A white drone canopy gets a dark trim panel high on its left cheek; no air passes through it. Coordinates are in mm: x from the middle line, y aft, z up from the ground. The cheek is a smooth surface through three lines, given as (x, y). At z = 1035 it runs from (117, −541) to (236, −209), at z = 1072 from (117, −507) to (224, −203), and at z = 1106 from (120, −438) to (204, −190). The panel lies on this skin, which must not be pierced, and faces sun, rain, pesticide mist and rotor wash. The yearly number is forty.

The skin curves and leans, so a flat sheet would lift at its corners. I give the panel an underside that follows the cheek at 0.2 mm, the glue gap, and an outer face parallel to it. That leaves it 1.8 mm thick. Bonding over the whole back needs no hole in the canopy and gives the rotor wash no loose edge.

Seen from the side it is a four-cornered blade about 183 mm long. It starts as a point at the front, near z = 1050, and deepens to about 30 mm at the rear. The corners are rounded by 2 mm, which takes about 16 mm off the sharp front one.

Sintered PA12 takes the curved back straight from the canopy's surface; at forty a year a mould would not pay. Paint gives the dark colour and seals the nylon, with the bonding face masked.

CAD program (CadQuery, mm):

```python
"""Side vent left."""

import math
import cadquery as cq

BOND = 0.2  # glue gap on a diameter, or under a pad
CANOPY = [
    (925, [(48, -648), (125, -557), (245, -211), (245, 182), (48, 430)], 28),
    (985, [(46, -640), (120, -551), (241, -210), (241, 180), (46, 423)], 28),
    (1035, [(48, -627), (117, -541), (236, -209), (236, 177), (46, 410)], 30),
    (1072, [(60, -578), (117, -507), (224, -203), (228, 175), (54, 386)], 32),
    (1106, [(72, -496), (120, -438), (204, -190), (215, 170), (60, 348)], 34),
    (1141, [(78, -368), (118, -322), (170, -168), (185, 154), (64, 280)], 36),
    (1168, [(72, -220), (104, -185), (126, -108), (132, 122), (62, 180)], 38),
]
CREASE = 2  # the level where the skirt meets the crown
INSERT_T = 2


def both_sides(half):
    return half + [(-x, y) for x, y in reversed(half)]


def canopy_plan(level, inset):
    """The canopy's plan at one height, moved in by inset square to each facet."""
    ring = lambda k: [cq.Vector(*p) for p in both_sides(CANOPY[k][1])]
    low, high = max(level - 1, 0), min(level + 1, len(CANOPY) - 1)
    here, below, above = ring(level), ring(low), ring(high)
    edges = []
    for i, a in enumerate(here):
        j = (i + 1) % len(here)
        out = (here[j] - a).normalized().cross(cq.Vector(0, 0, 1))
        lean = out.dot(below[i] + below[j] - above[i] - above[j]) / 2 / (CANOPY[high][0] - CANOPY[low][0])
        edges.append((out, out.dot(a) - inset * math.hypot(1, lean * (2.1 if level == high else 1))))  # the crown flattens toward the deck
    z = CANOPY[level][0]
    corners = [
        cq.Vector((c * m.y - d * n.y) / n.cross(m).z, (n.x * d - m.x * c) / n.cross(m).z, z)
        for (n, c), (m, d) in zip(edges[-1:] + edges, edges)
    ]
    plan = cq.Wire.makePolygon(corners, close=True)
    return plan.fillet2D(CANOPY[level][2] - inset, plan.Vertices())


def canopy_crown(inset):
    """The canopy above the crease."""
    plans = [canopy_plan(k, inset) for k in range(CREASE, len(CANOPY))]
    return cq.Workplane(obj=cq.Solid.makeLoft(plans))


def make_side_vent():
    """A dark panel that lies on the canopy, inside the vent's outline."""
    return (
        cq.Workplane("YZ", origin=(100, 0, 0))
        .polyline([(-455, 1050), (-255, 1058), (-268, 1088), (-345, 1080)])
        .close()
        .extrude(150)
        .edges("|X")
        .fillet(2)
        .intersect(canopy_crown(-INSERT_T))
        .cut(canopy_crown(-BOND))
    )


result = make_side_vent()
```
